A winding machine's bed carries an open cable trunking, and the integrator lays his own leads in it on site. It needs lids.

- The trunking is a straight channel, open at the top: 76.2 mm wide outside, 44.45 mm deep and 2,380 mm long. Near one end each side wall has eight 9 mm holes, at 20, 55, 90 and 125 mm from that end, in two rows 17 and 34 mm above the underside.
- The lid must go on and off by hand, without tools, and must not slide off sideways.
- Lids travel loose under the bed and are trimmed on site once the leads are in.
- Two per machine, 40 a year. One person must be able to handle each.
- Dry hall. Cut ends will not be painted on site.
- Nothing stands or treads on it.

A lid that needs no tools can simply be a shallower channel turned over the trunking. I take galvanised channel, 82.55 mm wide, 12.7 mm deep and 1.9 mm thick, and saw it to length. Inside it measures 78.75 mm, so it drops over the 76.2 mm trunking with 2.5 mm of play in all. The flanges reach 10.8 mm down past the trunking's edges, which keeps the lid from sliding off.

Whole flanges would foul the upper row of holes in the trunking's walls. They end 33.65 mm above its underside and would cover 4.85 mm of each 9 mm hole, so a lead over about 4 mm thick in that row would keep the lid from going down. Both flanges are therefore sawn off for 140 mm at one end, which goes over the holes; the last of these ends 129.5 mm from the trunking's end. The flanges on the other 1,860 mm still hold the lid sideways.

There are no holes or clips, so from its other end it can be cut anywhere. At 2,000 mm one person can carry it. One lid covers most of the run, and the second is trimmed for the last 380 mm. The zinc coat is already on the stock, so the lid needs no paint.

The model, in FreeCAD:

```python
"""Trunking lid."""

import FreeCAD as App
import Part
from FreeCAD import Vector

LID = (82.55, 12.7, 1.9)  # w, h, wall
LID_L = 2000
OPEN_L = 140  # this end has no flanges, and goes over the holes in the trunking's walls


def shaped_plate(corners, t):
    points = [Vector(x, y, 0) for x, y in corners]
    outline = Part.makePolygon(points + points[:1])
    return Part.Face(outline).extrude(Vector(0, 0, t))


def channel(section, length):
    """Stock channel along z, with its back on y = 0."""
    w, h, t = section
    w = w / 2
    return shaped_plate([(-w, h), (-w, 0), (w, 0), (w, h), (w - t, h), (w - t, t), (t - w, t), (t - w, h)], length)


w, h, wall = LID
p = channel(LID, LID_L)
p = p.cut(Part.makeBox(2 * w, h, OPEN_L, Vector(-w, wall, 0)))

result = p.removeSplitter()
Part.show(result)
```
